- Job: the rear panel of an outdoor robot. It carries two emergency stop buttons, two sockets and two lamps.
- Datum: the centre line, with plus to the right as seen from behind the robot, and the deck's underside, heights counted down.
- It screws to frame plates with M6 threads at ±205, 18 and 142 down. The plates' lower ends are 154 down.
- Edge tubes stand on both sides, 510 apart.
- Lamps are C-shaped, 84 high outside and 50 inside, open toward the middle, centred 80 down. M4 screws at ±172, 46.5 and 113.5 down; leads at +137, 113.5 down, and −137, 46.5 down.
- Stop buttons have 40 heads; buttons and sockets have 22 mm threads with a nib against turning.
- People slap the buttons hard and pull plugs out. Rain and spray.
- Yearly need: 150.

People hit this panel, so it has to stay stiff around the buttons. I use 2 mm S235, laser-cut and bent once, with a 40 lip turned inward along the bottom. The lip stiffens the long free edge and passes 6 below the frame plates. The panel is 508 wide, 1 clear of each edge tube, and 162 high.

Each stop button sits inside its lamp's C, at ±170 and 80 down. Its 40 head has 5 to the lamp above and below, so it is easy to find in the dark. The sockets are at ±30, 125 down, between the lamps.

All four control holes are 22.3 with a 3.2 notch, so that neither a twist on a button nor one on a plug turns the body. The laser cuts the notches at no extra step.

CAD program (CadQuery, mm):

```python
"""Tail fascia. The port panel, seen from behind; heights count from the floor."""

import cadquery as cq

DECK_Z = 590
RAIL_X = 235
RAIL_W = 40
RAIL_OUT = RAIL_X + RAIL_W / 2
END_PITCH = 30
FASCIA_T = 2
FASCIA_Z = 428
TAIL_SCREW_Z = (448, 572)
LAMP_X = 112
LAMP_Z = 510
LAMP_H = 84
LAMP_STROKE = 17
LAMP_ARM = (LAMP_H - LAMP_STROKE) / 2
LAMP_SCREWS, LAMP_LEAD = [(60, -LAMP_ARM), (60, LAMP_ARM)], (25, -LAMP_ARM)
STOP_X, PORT_X, PORT_Z = 170, 30, 465  # tail panel
PANEL_THREAD = 22
CLEAR = {3: 3.4, 4: 4.5, 5: 5.5, 6: 6.6, 8: 9, 10: 11}  # ISO 273 clearance holes


def circles(centres, d):
    """Round cutters through the upright sheet, at centres in (x, z)."""
    return cq.Workplane("XZ").pushPoints(centres).circle(d / 2).extrude(-FASCIA_T)


def keyed_holes(centres):
    """IEC 60947-5-1: 22.3 with a notch of 3.2 that keeps the switch from turning."""
    notches = (
        cq.Workplane("XZ")
        .pushPoints([(u, v + 13 / 2) for u, v in centres])
        .rect(3.2, 13)
        .extrude(-FASCIA_T)
    )
    return circles(centres, PANEL_THREAD + 0.3).union(notches)


# Bent sheet, inner radius equal to its thickness
fascia = (
    cq.Workplane("YZ")
    .workplane(offset=-RAIL_OUT + 1)
    .polyline([
        (0, DECK_Z),
        (0, FASCIA_Z),
        (40, FASCIA_Z),
        (40, FASCIA_Z + FASCIA_T),
        (FASCIA_T, FASCIA_Z + FASCIA_T),
        (FASCIA_T, DECK_Z),
    ])
    .close()
    .extrude(2 * (RAIL_OUT - 1))
    .edges(cq.selectors.NearestToPointSelector((0, 0, FASCIA_Z)))
    .fillet(2 * FASCIA_T)
    .edges(cq.selectors.NearestToPointSelector((0, FASCIA_T, FASCIA_Z + FASCIA_T)))
    .fillet(FASCIA_T)
)

switches = [(s * x, z) for s in (-1, 1) for x, z in ((STOP_X, LAMP_Z), (PORT_X, PORT_Z))]
tail_screws = [(s * (RAIL_X - END_PITCH), z) for s in (-1, 1) for z in TAIL_SCREW_Z]
lamp_screws = [(s * (LAMP_X + u), LAMP_Z + v) for s in (-1, 1) for u, v in LAMP_SCREWS]
lamp_leads = [(s * (LAMP_X + LAMP_LEAD[0]), LAMP_Z + s * LAMP_LEAD[1]) for s in (-1, 1)]

result = (
    fascia
    .cut(keyed_holes(switches))
    .cut(circles(tail_screws, CLEAR[6]))
    .cut(circles(lamp_screws, CLEAR[4]))
    .cut(circles(lamp_leads, 10))
)
```
